Two drawers hang side by side in a bedside table, each on a runner at either side. This hidden piece carries both inner runners.

Datum: the table's middle, at the drawers' mid-height; y runs to the rear.

- In front, the back face of an upright at y −154; behind, a plywood panel at y +154. Each has a centred mortise 18.2 high × 8 wide × 13 deep.
- The runners' mounting planes are 16 mm to the left and right, flush with the upright's sides.
- Each runner is 19 mm high and centred in height. Two countersunk wood screws, 3.5 × 20, pass through 7 mm of it at y −115 and y +115.
- With a hand leaning on an open drawer, the front screws together press down with 180 N and the rear ones lift with 80 N.
- The runners must keep their height when the air turns damp.
- Above and below, there are 90 mm to the rails.
- 600 a year.

The runners' planes set the width at 32 mm. I take a height of 30 mm, which backs the whole runner with 5.5 mm to spare above and below. Bending is slight: the front end carries 147 N, and 39 mm behind it, at the front screws, that makes 1.2 MPa.

The stub tenons are the smaller section: 18 × 7.8 mm with round edges, 127 mm², also about 1.2 MPa in shear. They are 12 mm long, to suit the shallow mortises. Grain runs from front to back, so damp changes the length very little, and at this small height the runners barely shift.

At each screw position a 2.5 mm pilot hole goes right through, so one drilling serves both runners. Each screw enters 13 mm, which leaves 6 mm between the tips. The piece is symmetrical and cannot be fitted the wrong way round. It is acacia like the rest of the frame, sawn, routed and drilled, and left unpainted because nobody sees it.

The model, in CadQuery:

```python
"""Bearer, with its length along x, which is the brief's y; the origin is the brief's datum."""

import cadquery as cq

TOP_D = 380
OVERHANG = 12
CASE_D = TOP_D - 2 * OVERHANG
UPRIGHT_W = 32
RAIL_T = 24
GLUE = 0.2  # play in a glued joint
MORTISE_W = 8
TENON_T = MORTISE_W - GLUE
TENON_W = 18
STUB_L = 12
TENON_LEAD = 1
RUNNER_HOLES = (-115, 115)
SCREW_PILOT = 2.5
BEARER_L, BEARER_H = CASE_D - 2 * RAIL_T, 30

span = BEARER_L
thick = UPRIGHT_W

tenons = (
    cq.Workplane("YZ")
    .slot2D(TENON_W, TENON_T, 90)
    .extrude(span / 2 + STUB_L, both=True)
    .faces("<X or >X")
    .edges()
    .chamfer(TENON_LEAD)
)

result = (
    cq.Workplane("XY")
    .box(span, thick, BEARER_H)
    .union(tenons)
    .copyWorkplane(cq.Workplane("XZ", origin=(0, -thick / 2, 0)))
    .pushPoints([(x, 0) for x in RUNNER_HOLES])
    .hole(SCREW_PILOT)
)
```
